In a robot vacuum, air passes from a floating cleaning head up into a dust bin that the user lifts out. This seal bridges the gap between them.

Heights are from the head's top face.
- Head port: 92 × 13 mm, corners 3 mm, with a flat land 5.5 mm wide round it to glue to.
- Bin: flat underside at 6.5 mm, with an opening of the same size straight above.
- The head rises about its pivot, 47.5 mm ahead of the port's front edge, by up to 4.5°; the gap at the port's middle then shrinks by 4.2 mm.
- Pressure inside is up to 1,800 Pa below the room's.
- The bin is set in from above by hand and must not be held up.
- Dust, grit and some damp; 100,000 a year.

A foam ring thick enough for the 6.5 mm gap would have to give up 4.2 mm each time the head rises, and would push back on both head and bin. A thin lip bends instead.

I make it a flared sleeve in EPDM rubber, compression moulded. It stands on a base 0.9 mm thick that reaches 2.5 mm past the port and is glued to the land. From there the wall, about 0.85 mm thick, leans out by 4.5 mm over its 7 mm height. Free, it is 0.5 mm taller than the gap, so it always touches the bin lightly.

The outward lean does two things. When the head rises, the lip folds outward, away from the air's path. And the room's higher pressure acts on its outer face, which looks down and out, and so presses the edge up against the bin. The flare also lets the mould's core lift straight out.

The part in build123d (millimetres):

```python
"""Inlet gasket."""

from build123d import *

SUB = Mode.SUBTRACT
DRAFT = 1
BIN_SHELF = 47.5
HEAD_TOP = 41
PORT_X, PORT_Y = 46, (2, 15)  # from the roller's chamber into the bin


def level(z):
    return Plane.XY.offset(z)


def rect(x0, x1, y0, y1, r=0):
    with BuildSketch() as sketch:
        with Locations(((x0 + x1) / 2, (y0 + y1) / 2)):
            RectangleRounded(abs(x1 - x0), abs(y1 - y0), r) if r else Rectangle(abs(x1 - x0), abs(y1 - y0))
    return sketch.face()


def prism(face, z0, z1, draft=DRAFT):
    """The face at z0, drawn to z1 and narrowing on the way; up to 3 mm it needs no draft."""
    face = (face if (face.normal_at().Z > 0) == (z1 > z0) else -face).moved(Pos(0, 0, z0))
    if not draft or abs(z1 - z0) <= 3:
        return Solid.extrude(face, (0, 0, z1 - z0))
    return Solid.extrude_taper(face, Vector(0, 0, z1 - z0), draft)


def block(x0, x1, y0, y1, z0, z1, r=0, draft=DRAFT):
    return prism(rect(x0, x1, y0, y1, r), z0, z1, draft)


def inlet_lip(grow, z0):
    """The flared sleeve over the head's port, from z0 up; it reaches 0.5 into the bin's shelf."""
    height = BIN_SHELF + 0.5 - HEAD_TOP
    with BuildPart() as sleeve:
        for z in (z0, height):
            out = grow + 4.5 * z / height
            with BuildSketch(level(z)):
                add(rect(-PORT_X - out, PORT_X + out, PORT_Y[0] - out, PORT_Y[1] + out, 3 + out))
        loft()
    return sleeve.part


with BuildPart() as gasket:
    add(inlet_lip(2.5, 0))
    add([inlet_lip(1.5, 0.9), block(-PORT_X, PORT_X, *PORT_Y, 0, 0.9, 3)], mode=SUB)

result = gasket.part
```
